On top of a drone, a battery sits in a plastic cage. This part closes the cage, ties its four corner columns together and carries two small electronic units. Datum: the cage's centre, x right, y forward.

- Columns at (±50, ±50) with M3 threads 4 mm long, flush with their tops.
- Posts for the deck above stand over the columns; their M3 studs are 6 mm long and pass through this part.
- Regulator board, 48 x 40 mm, on M3 screws at x = -9 and 31, y = -22 and 10.
- Radio, 28 x 48 mm, taped down with its centre at (-29, -24).
- The two units weigh well under 100 g; the deck's load goes straight down the posts.
- Every gram counts, and so does cost. 20 a year.

The studs settle the thickness: 6 mm less the 4 mm of thread below leaves 2 mm. A flat plate is enough, since the posts stand right over the columns and the lid carries only the two light units and holds the corners square.

Phenolic laminate, routed and drilled in one set-up, is light and cheap, and it insulates under the electronics. Carbon laminate would be stiffer, but nothing here needs that.

The outline is 110 mm square with 5 mm corners, which leaves 5 mm from each post's centre to the edge. All eight holes are 3.4 mm, for M3.

Two windows, 76 x 26 and 44 x 16 mm, take out what carries nothing and save about 7 g. They keep at least 6 mm of material to the regulator's holes and 9 mm to the edge, and they leave the radio's place whole, so its tape has a full face to stick to.

The part in CadQuery (millimetres):

```python
"""Cage lid."""

import cadquery as cq

PLATE_T = 2
WINDOW_R = 4
M3_CLEAR = 3.4
POSTS = [(x, y) for x in (-50, 50) for y in (-50, 50)]
DECK_HALF = 55
DECK_CORNER = 5
LID_WINDOWS = [(0, 32, 76, 26), (18, -38, 44, 16)]
REGULATOR_AT = (11, -6)
REGULATOR_HOLES = [(x, y) for x in (-20, 20) for y in (-16, 16)]
REGULATOR_BOLTS = [(REGULATOR_AT[0] + x, REGULATOR_AT[1] + y) for x, y in REGULATOR_HOLES]


def rounded(width, length, corner, x=0, y=0):
    return (
        cq.Workplane("XY")
        .center(x, y)
        .rect(width, length)
        .extrude(PLATE_T)
        .edges("|Z")
        .fillet(corner)
    )


result = rounded(2 * DECK_HALF, 2 * DECK_HALF, DECK_CORNER)
for x, y, width, length in LID_WINDOWS:
    result = result.cut(rounded(width, length, WINDOW_R, x, y))

holes = (
    cq.Workplane("XY")
    .pushPoints([*POSTS, *REGULATOR_BOLTS])
    .circle(M3_CLEAR / 2)
    .extrude(PLATE_T)
)
result = result.cut(holes)
```
